Design the bay that carries a drone's battery behind its frame; 20,000 a year. Origin: the middle of the pack's underside; y points rearward.

- Pack: 316 × 152 × 250 mm, 12.1 kg, lowered by one person. With the tank empty, full thrust loads it with 3.3 g. Cooling slots start 102 mm up its rear face.
- A groove in its front face at x = 90, 16 mm wide, 9 mm deep and 70 mm high, may serve to refuse a reversed pack.
- The frame's top is at z = 228, with M5 holes at y = -119, x = ±45, ±80, ±108 and ±133. Its upright rear face is near y = -94, with pads out to -88.
- A socket and a cover stand on the bay, 4 mm above the frame. Cables to the socket need 64 × 32 mm at (0, -119).
- A 240 g radar hangs below on M4 screws at (±30, 46).
- Rain must drain.

The pack hangs 119 mm behind its screws, so 12.1 × 9.81 × 3.3 = 392 N makes a moment of 47 N m. A 4 mm flange lies on the frame, and two ribs beside the bay's side walls reach down to z = 192 and lean on the frame's rear face. Over their 36 mm of depth they would carry 1.3 kN if they worked alone.

PA6-GF30 gives the stiffness, and one moulding joins flange, box and guides. The walls are 2.2 mm thick and lean 1° for release, so the box alone would leave the pack loose at the top. Six upright ribs guide it to 0.5 mm a side at the floor, with a 30 mm ramp at the rim.

Four floor ribs hold the pack 4 mm above the floor, and water between the inner two leaves by a 100 × 80 mm opening. But the ribs run from wall to wall, so that opening alone would leave rain in the four channels outside them, up to 4 mm deep, which wets the pack's underside. An 8 mm hole through the floor therefore drains each of these channels, at (±90, 0) and (±140, 0). The rear wall is cut away above 60 mm to let most cooling slots breathe. A rib 60 mm high fits the groove, and a reversed pack stands on it.

CAD program (FreeCAD, mm):

```python
"""Battery bay, in the machine's frame: the middle of the pack's underside lies at (0, 304, 498)."""

import FreeCAD as App
import Part
from FreeCAD import Vector
from math import cos, radians, sin, sqrt, tan

ARM_Z = 690
CORNER = 185
DRAFT = 1.5
PIN_DRAFT = 0.6
CLEAR = {3: 3.4, 4: 4.5, 5: 5.5, 6: 6.6, 8: 9}
FRAME_TOP = 36
FRAME_HALF = 25
ROOF_SCREWS = (45, 80, 108, 133)
ROOF_WINDOW = (-32, 32, -16, 16)
BOARD_PAD = (62, -31, 18)  # x, face, height of its screw
DECK_Z = ARM_Z + FRAME_TOP
BATTERY = (316, 152, 250)
BATTERY_Y, BATTERY_Z = 304, 498
BAY_WALL = 2.2
BAY_FLANGE = 4
BAY_RIB = 154
BAY_CORNER, BAY_SILL = 112, 60  # the rear wall is open to the air between these x, above this height
BAY_PLAY, BAY_RAMP = 0.5, 30  # of the pack between the guide ribs at the floor; length of their lead-in
BAY_KEY = (90, 6, 60)  # x, depth and height of the rib on which a reversed pack stands
BAY_DRAINS = (90, 140)  # x of the holes that drain the channels outside the inner floor ribs
REAR_RADAR_SCREWS = [(side * 30, 350) for side in (1, -1)]
BOTH = (1, -1)


def lean(height, angle=DRAFT):
    return height * tan(radians(angle))


def outline(x0, x1, y0, y1, z, r=0):
    """A rectangular wire at height z, with corner radius r."""
    if not r:
        return Part.makePolygon([Vector(x0, y0, z), Vector(x1, y0, z), Vector(x1, y1, z),
                                 Vector(x0, y1, z), Vector(x0, y0, z)])
    k = r * (1 - sqrt(0.5))
    return Part.Wire([
        Part.LineSegment(Vector(x0 + r, y0, z), Vector(x1 - r, y0, z)).toShape(),
        Part.Arc(Vector(x1 - r, y0, z), Vector(x1 - k, y0 + k, z), Vector(x1, y0 + r, z)).toShape(),
        Part.LineSegment(Vector(x1, y0 + r, z), Vector(x1, y1 - r, z)).toShape(),
        Part.Arc(Vector(x1, y1 - r, z), Vector(x1 - k, y1 - k, z), Vector(x1 - r, y1, z)).toShape(),
        Part.LineSegment(Vector(x1 - r, y1, z), Vector(x0 + r, y1, z)).toShape(),
        Part.Arc(Vector(x0 + r, y1, z), Vector(x0 + k, y1 - k, z), Vector(x0, y1 - r, z)).toShape(),
        Part.LineSegment(Vector(x0, y1 - r, z), Vector(x0, y0 + r, z)).toShape(),
        Part.Arc(Vector(x0, y0 + r, z), Vector(x0 + k, y0 + k, z), Vector(x0 + r, y0, z)).toShape(),
    ])


def prism(rect, z0, z1, draft=0, r=0, inset=0):
    """Draws the rectangle (x0, x1, y0, y1) at z0, with corner radius r, and lofts it to z1, narrowing by the draft."""
    x0, x1, y0, y1 = rect
    wires = []
    for z, narrower in ((z0, 0), (z1, lean(abs(z1 - z0), draft))):
        d = inset + narrower
        wires.append(outline(x0 + d, x1 - d, y0 + d, y1 - d, z, r - narrower if r else 0))
    return Part.makeLoft(wires, True, True)


def holes(spots, d, z0, z1, draft):
    """Round holes of diameter d at z0, narrowing down to z1."""
    depth = z0 - z1
    return [Part.makeCone(d / 2, d / 2 - lean(depth, draft), depth, Vector(x, y, z0), Vector(0, 0, -1))
            for x, y in spots]


def left_too(points):
    return [(side * x, y) for x, y in points for side in BOTH]


def bay_outline():
    """At the rim. Its front wall clears the cross frame's pads."""
    x, front = BATTERY[0] / 2 + 7, CORNER - BOARD_PAD[1]
    return -x, x, front, BATTERY_Y + BATTERY[1] / 2 + 7


def bay_cutaway():
    sill, rim = BATTERY_Z + BAY_SILL, DECK_Z + BAY_FLANGE + 1
    points = [(BAY_CORNER - 12, sill), (BAY_CORNER, rim), (-BAY_CORNER, rim), (12 - BAY_CORNER, sill)]
    points.append(points[0])
    face = Part.Face(Part.makePolygon([Vector(x, BATTERY_Y, z) for x, z in points]))
    return face.extrude(Vector(0, BATTERY[1], 0))


def guide_rib(spot, angle):
    """Stands off the pack's side at that spot, toward that angle, and runs out into the wall at the rim."""
    top, knee = DECK_Z + BAY_FLANGE, DECK_Z + BAY_FLANGE - BAY_RAMP
    x0, x1, y0, y1 = bay_outline()
    way = Vector(cos(radians(angle)), sin(radians(angle)), 0)
    at = Vector(spot[0], spot[1], 0)
    wall = max(way.dot(p - at) for p in (Vector(x0, y0, 0), Vector(x1, y1, 0))) - BAY_WALL
    points = [(BAY_PLAY, BATTERY_Z - 5), (wall + 1, BATTERY_Z - 5), (wall + 1, top), (wall + 0.2, top),
              (BAY_PLAY + lean(knee - BATTERY_Z, 0.55), knee), (BAY_PLAY, BATTERY_Z - 5)]
    rib = Part.Face(Part.makePolygon([Vector(x, -4, z) for x, z in points])).extrude(Vector(0, 8, 0))
    rib = rib.common(prism((-20, 30, -2.7, 2.7), BATTERY_Z - 5, top, 0.52))
    return rib.rotated(Vector(0, 0, 0), Vector(0, 0, 1), angle).translated(at)


top, floor = DECK_Z + BAY_FLANGE, BATTERY_Z - 4
x, y, (key, deep, high) = BATTERY[0] / 2, BATTERY[1] / 2, BAY_KEY

room = prism(bay_outline(), top, floor, 1, r=10, inset=BAY_WALL)
ribs = []
for rib in (-120, -60, 60, 120):  # the pack stands on these ribs
    ribs.append(prism((rib - 1, rib + 1, 200, 400), floor - 1, BATTERY_Z, 1))
for side in BOTH:
    ribs += [guide_rib((side * (x - 24), BATTERY_Y + end * y), 90 * end) for end in BOTH]
    ribs.append(guide_rib((side * x, BATTERY_Y - y + 24), 90 - 90 * side))
ribs.append(prism((key - 1.7, key + 1.7, 200, BATTERY_Y - y + deep), floor - 1, BATTERY_Z + high, PIN_DRAFT))
for rib in ribs:
    room = room.cut(rib)

bay = prism(bay_outline(), top, BATTERY_Z - 7, 1, r=12)
bay = bay.fuse(prism((-150, 150, CORNER - 22, CORNER + 40), top, DECK_Z, 2, r=6))
for side in BOTH:  # these ribs lean on the cross frame, next to the side walls
    face = CORNER + FRAME_HALF - lean(top - ARM_Z)
    bay = bay.fuse(prism((side * BAY_RIB - 2, side * BAY_RIB + 2, face, face + 11), top, ARM_Z, DRAFT))
bay = bay.removeSplitter()
bay = bay.cut(room)
bay = bay.cut(bay_cutaway())

x0, x1, y0, y1 = ROOF_WINDOW
openings = [
    prism((x0, x1, CORNER + y0, CORNER + y1), top, DECK_Z, 2, r=8),
    prism((-50, 50, 245, 325), floor, floor - 4, 2, r=10),
]
openings += holes(left_too([(s, BATTERY_Y) for s in BAY_DRAINS]), 8, floor, floor - 4, 1)
openings += holes(left_too([(s, CORNER) for s in ROOF_SCREWS]), CLEAR[5] + 0.2, top, DECK_Z, 1)
openings += [Part.makeCylinder(CLEAR[4] / 2, 4, Vector(sx, sy, floor - 4)) for sx, sy in REAR_RADAR_SCREWS]
for opening in openings:
    bay = bay.cut(opening)

result = bay.removeSplitter()
Part.show(result)
```
